At the front of a robot's wrist, the tool flange turns in a bearing inside a small housing. This part closes the housing, holds the bearing's outer ring and carries the oil seal.

From the housing's front face, outward:
- The bearing's bore is 47 mm, and its shim pack ends 1.5 mm below the face.
- Six M3 threads, 8 mm deep, lie on a 56 mm circle. The housing is 62.6 mm across.
- The flange's shank is 32 mm in diameter. Its 50 mm head begins at 17 mm and is already fitted when this part is fastened.
- The seal is 32 × 42 × 7.
- A 5 mm gauge key, guided by a notch in the flange, must find the zero position here. At zero the notch stands midway between two of the threads.

No more than 64 mm across. Outward thrust is up to 720 N. Spatter outside, oil inside. 1,000 a year.

Weight at the wrist's far end loads every axis behind it, and 720 N over six screws is only 120 N each. Aluminium 6061-T6 is enough, turned from bar and painted.

A spigot of 46.97 mm enters the bearing's bore by 1.5 mm and presses on the shims. The cap stands 16 mm proud of the housing, 1 mm short of the flange's head. The seal sits in a 42 mm bore at the front, and behind it a 40 mm bore clears the shank. The joint face toward the housing stays unpainted and takes anaerobic sealant, or oil would creep out past the spigot.

The screws have to pass the fitted flange. On the 56 mm circle, a 5.5 mm head just clears the 50 mm flange. The heads are sunk 6 mm, and an outside of 63 mm leaves 0.6 mm of wall beside them. A 0.5 mm chamfer on the outer front edge, like that on the other edges, would thin this wall to 0.1 mm at the rim, which is too weak to machine cleanly. That chamfer is therefore only 0.2 mm, which leaves 0.4 mm. A 5 mm slot in the front face, between two screws, takes the gauge key.

CAD program (OpenSCAD, mm):

```openscad
// Seal cap. z runs outward from the spigot's inner end; the housing's front face lies at z = 1.5.

$fn = 96;
eps = 0.01;

LEAD_IN = 0.5;
SLIP = 0.03;
CLEAR = 3.4;
COUNTERBORE = 5.8;
MARK_W = 5;  // each axis has two notches that a gauge key enters together at its zero
TILT_HALF = 31.5;
CAP_CIRCLE = 56;
RIM_EDGE = 0.2;  // chamfer on the outer front edge: a whole lead-in would leave 0.1 of wall beside the screw heads

SPIGOT_D = 47 - SLIP;
SPIGOT_END = 1.5;
BORE_D = 40;
BORE_END = 10.5;
SEAL_D = 42;
LONG = 17.5;
HEAD_DEEP = 6;
SCREW_DEEP = 11;
MARK_DEEP = 3;
MARK_START = 26;
MARK_RUN = 8;

module turned_cap() {
    rotate_extrude($fn = 192)
        polygon([
            // outside
            [SPIGOT_D / 2 - LEAD_IN, 0],
            [SPIGOT_D / 2, LEAD_IN],
            [SPIGOT_D / 2, SPIGOT_END],
            [TILT_HALF - LEAD_IN, SPIGOT_END],
            [TILT_HALF, SPIGOT_END + LEAD_IN],
            [TILT_HALF, LONG - RIM_EDGE],
            [TILT_HALF - RIM_EDGE, LONG],
            // inside
            [SEAL_D / 2 + LEAD_IN, LONG],
            [SEAL_D / 2, LONG - LEAD_IN],
            [SEAL_D / 2, BORE_END],
            [BORE_D / 2, BORE_END],
            [BORE_D / 2, LEAD_IN],
            [BORE_D / 2 + LEAD_IN, 0]
        ]);
}

module screw_holes() {
    for (k = [0:5])
        rotate([0, 0, 30 + 60 * k])
            translate([CAP_CIRCLE / 2, 0, 0]) {
                // counterbores
                translate([0, 0, LONG - HEAD_DEEP])
                    cylinder(d = COUNTERBORE, h = HEAD_DEEP + eps);
                // screws
                translate([0, 0, LONG - HEAD_DEEP - SCREW_DEEP])
                    cylinder(d = CLEAR, h = SCREW_DEEP + eps);
            }
}

// A groove as wide as its end mill.
module zero_mark() {
    translate([0, 0, LONG - MARK_DEEP])
        linear_extrude(MARK_DEEP + eps)
            hull()
                for (x = [MARK_START, MARK_START + MARK_RUN])
                    translate([-x, 0])
                        circle(d = MARK_W);
}

difference() {
    turned_cap();
    screw_holes();
    zero_mark();
}
```
